Inside a rover's wheel hub, this internal gear passes the drive from three planets to the drum. The planets have 45 teeth, module 0.8, 20° pressure angle and profile shift −0.3, and sit 22.8 mm from the axis. Measured from a shoulder in the drum, their teeth run from 0 to 11 mm. The drum is 6061 aluminium, with an 88.4 mm H7 seat from the shoulder to 11.5 mm and the hub's cap starting at 12 mm. The gear drives the drum with up to 20 N m in both directions at 60 rpm, in grease, and the hub may warm by 50 K. Make 60 a year.

The planets' place fixes the tooth count: 45 + 2 × 22.8 / 0.8 = 102. The ring takes the planets' shift of −0.3, so the mesh runs at its standard distance. At peak each planet pushes with 20 N m / (3 × 40.8 mm) = 163 N, which is light work for 42CrMo4.

Holding it in the drum is harder. The outside is turned to 88.49 mm, 0.09 over the seat. Aluminium grows more than steel, and 50 K takes away about 0.05 mm; the tolerances can take the rest. So the outside gets a straight knurl, 88.65 mm over its crests, which cut their own splines in the softer drum and carry the torque when the press has gone.

The ring is turned from hollow bar and its teeth are cut on a gear shaper. It is 11.6 mm long, which covers the planets and stays 0.4 mm short of the cap. Behind the tooth roots 2.7 mm of steel remains. One end has a lead-in chamfer.

CAD program (CadQuery, mm):

```python
"""Ring gear. The drum's shoulder lies at z = 37. The outside is drawn as turned; its knurl, whose crests cut their own splines as it is pressed into the drum, is left off."""

import math
import cadquery as cq

SIDES = (-1, 1)  # right, left
LEAD = 0.5  # lead-in chamfer
MODULE = 0.8
SUN_TEETH = 12
PLANET_TEETH = 45
SHIFT = 0.3
BACKLASH = 0.06
RING_TEETH = SUN_TEETH + 2 * PLANET_TEETH
GEAR_AT = 37
GEAR_W = 12
RING_SEAT = 88.4
RING_PRESS = 0.09


def polar(radius, angle):
    return radius * math.cos(math.radians(angle)), radius * math.sin(math.radians(angle))


PRESSURE_ANGLE = math.radians(20)


def gear_radii(teeth, shift, addendum=1, dedendum=1.25):
    return MODULE * (teeth / 2 + shift - dedendum), MODULE * (teeth / 2 + shift + addendum)


def involute_teeth(teeth, shift, root, tip, thinner):
    """For each tooth its two flanks, as points from root to tip and back; the first tooth points along +x."""
    pitch = MODULE * teeth / 2
    base = pitch * math.cos(PRESSURE_ANGLE)
    involute = lambda angle: math.tan(angle) - angle
    thick = MODULE * (math.pi / 2 + 2 * shift * math.tan(PRESSURE_ANGLE)) - thinner
    half = lambda r: math.degrees(thick / (2 * pitch) + involute(PRESSURE_ANGLE) - involute(math.acos(base / r)))
    radii = [root, (root + tip) / 2, tip]
    return [[polar(r, k * 360 / teeth + s * half(r)) for r in radii[::-s]] for k in range(teeth) for s in SIDES]


def gear_outline(*sizes):
    flanks = involute_teeth(*sizes)
    teeth = cq.Workplane("XY").moveTo(*flanks[0][0])
    for flank, after in zip(flanks, flanks[1:] + flanks[:1]):
        teeth = teeth.threePointArc(*flank[1:]).lineTo(*after[0])
    return teeth.close()


RING_RADII = gear_radii(RING_TEETH, -SHIFT, 1.25, 1)
RING_GAPS = (RING_TEETH, -SHIFT, *RING_RADII, -BACKLASH)
GEAR_END = GEAR_AT + GEAR_W

ring = (
    cq.Workplane("XY", origin=(0, 0, GEAR_AT))
    .circle((RING_SEAT + RING_PRESS) / 2)
    .extrude(GEAR_W - 0.4)
    .faces("<Z")
    .edges()
    .chamfer(LEAD)
    .cut(gear_outline(*RING_GAPS).extrude(GEAR_END))
)

result = ring
```
